Below its scale, a panel ammeter shows things the operator shouldn't see. Please design the piece that hides them. It is bonded to the front of the clear polycarbonate cover, a bowed square 58.8 mm across with its edge rounded by 1 mm and its corners cut off by a cone, 74.2 across at the front.

From the face's centre, it must hide a round dial opening of radius 8.8 about (0, −9), a 33.4 mm wide gap that runs down from it, and two screw heads 4.2 across at (±19.5, −9). The scale, above y = 10, stays in view. The dial's face lies 6.9 behind the cover's front.

Two pegs on the cover, 2.5 across and 0.8 high, stand at (±14, −14). At (0, −14) sits a screwdriver adjuster: a flange 8.6 across and 0.8 thick on the cover, then a 6.6 knob whose top is 2.2 above the cover. The adjuster must turn freely and must not come out. We make 20,000 a year, for indoor cabinets up to 60 °C.

This is a black polycarbonate moulding with a straight pull, the same plastic family as the cover, so the bond sees little difference in expansion.

The outline follows what must be hidden. The top edge is 45.4 wide and bows up to y = 2.9, which is 3.1 over the dial opening's top at −0.2. The sides spread towards 51.2 at the foot, which covers the screw heads out to x = 21.6 with 2.1 to spare. The lower edge follows the cover's bow.

A closer outline would hide things only from straight ahead. A top edge 41.4 wide that ends at y = −0.1 overlaps the opening by 0.1, less than the 0.15 that the peg holes let the mask drop, and its sides pass the screw heads by 0.5, so an eye a few degrees above or aside sees both. The higher, wider edge hides them to some 15° off and leaves the scale clear. Sharp foot corners would reach 38.0 from the face's centre, 0.9 past the cover's cut corners, so they are rounded by 3 and reach 36.8, which is 0.3 inside.

At 2.2 thick the mask ends level with the adjuster's knob. A pocket 9.8 across and 1.05 deep gives the flange 0.25 of axial play, and the 7.1 hole above it is smaller than the flange, so the adjuster is trapped. Blind holes of 2.8 take the pegs.

The edge has a 0.8 upright land, then slopes in at 35°. Shallow flutes, 0.3 deep at 2.23 pitch, run across the front.

The model, in CadQuery:

```python
"""Mask. x = y = 0 is the face's centre; the cover's front, which the mask is bonded to, is at z = 13."""

import cadquery as cq

FACE = 68
CORNER = 0.947  # span of the corners over span of the bowed sides
COVER_Z = 13
CROWN_TOP = 58.8
MASK_TOP_W, MASK_FOOT_W, MASK_TOP_Y, MASK_BOW = 45.4, 51.2, 2, 0.9  # hides the dial's opening and screws to 15 degrees off
MASK_T, MASK_LAND, MASK_SLOPE, MASK_R, MASK_FOOT_R = 2.2, 0.8, 35, 1.5, 3
FLUTES, FLUTE_PITCH, FLUTE_DEPTH, FLUTE_Y = 14, 2.23, 0.3, 0.9
PEG_X, PEG_D, PEG_H = 14, 2.5, 0.8
KNOB_D, KNOB_PLAY, KNOB_RING_D, KNOB_DROP = 6.6, 0.25, 7.8, 5
KNOB_FLANGE_D, KNOB_FLANGE_T = 8.6, 0.8
AXIS_Y = -9
KNOB_Y = AXIS_Y - KNOB_DROP


def pair(x, y=0):
    return [(-x, y), (x, y)]


def post(points, d, z0, z1):
    """Round bosses or holes at the points, d across, from z0 to z1."""
    return cq.Workplane("XY", origin=(0, 0, z0)).pushPoints(points).circle(d / 2).extrude(z1 - z0)


top, foot = COVER_Z + MASK_T, -CROWN_TOP / 2
foot_y = foot * (1 - (1 - CORNER) * (MASK_FOOT_W / CROWN_TOP / CORNER) ** 2)  # follows the cover's bow
flute_r = (FLUTE_PITCH - 0.15) ** 2 / 8 / FLUTE_DEPTH + FLUTE_DEPTH / 2

mask = (
    cq.Workplane("XY", origin=(0, 0, COVER_Z))
    .moveTo(MASK_TOP_W / 2, MASK_TOP_Y)
    .threePointArc((0, MASK_TOP_Y + MASK_BOW), (-MASK_TOP_W / 2, MASK_TOP_Y))
    .lineTo(-MASK_FOOT_W / 2, foot_y)
    .threePointArc((0, foot), (MASK_FOOT_W / 2, foot_y))
    .close()
    .extrude(MASK_LAND)
    .edges("|Z")
    .edges(">Y")
    .fillet(MASK_R)
    .edges("|Z")
    .edges("<Y")
    .fillet(MASK_FOOT_R)  # keeps the foot inside the cover's cut corners
    .faces(">Z")
    .wires()
    .toPending()
    .extrude(MASK_T - MASK_LAND, taper=MASK_SLOPE)
)

for n in range(FLUTES):
    center = (0, FLUTE_Y - n * FLUTE_PITCH, top + flute_r - FLUTE_DEPTH)
    mask = mask.cut(cq.Workplane("YZ", origin=center).circle(flute_r).extrude(FACE / 2, both=True))

knob = [(0, KNOB_Y)]
mask = (
    mask.cut(post(knob, KNOB_FLANGE_D + 1.2, COVER_Z, COVER_Z + KNOB_FLANGE_T + KNOB_PLAY))
    .cut(post(knob, KNOB_D + 2 * KNOB_PLAY, COVER_Z, top))
    .cut(post(knob, KNOB_RING_D, top, top - 0.5))
    .cut(post(pair(PEG_X, KNOB_Y), PEG_D + 0.3, COVER_Z, COVER_Z + PEG_H + 0.2))
)

result = mask
```
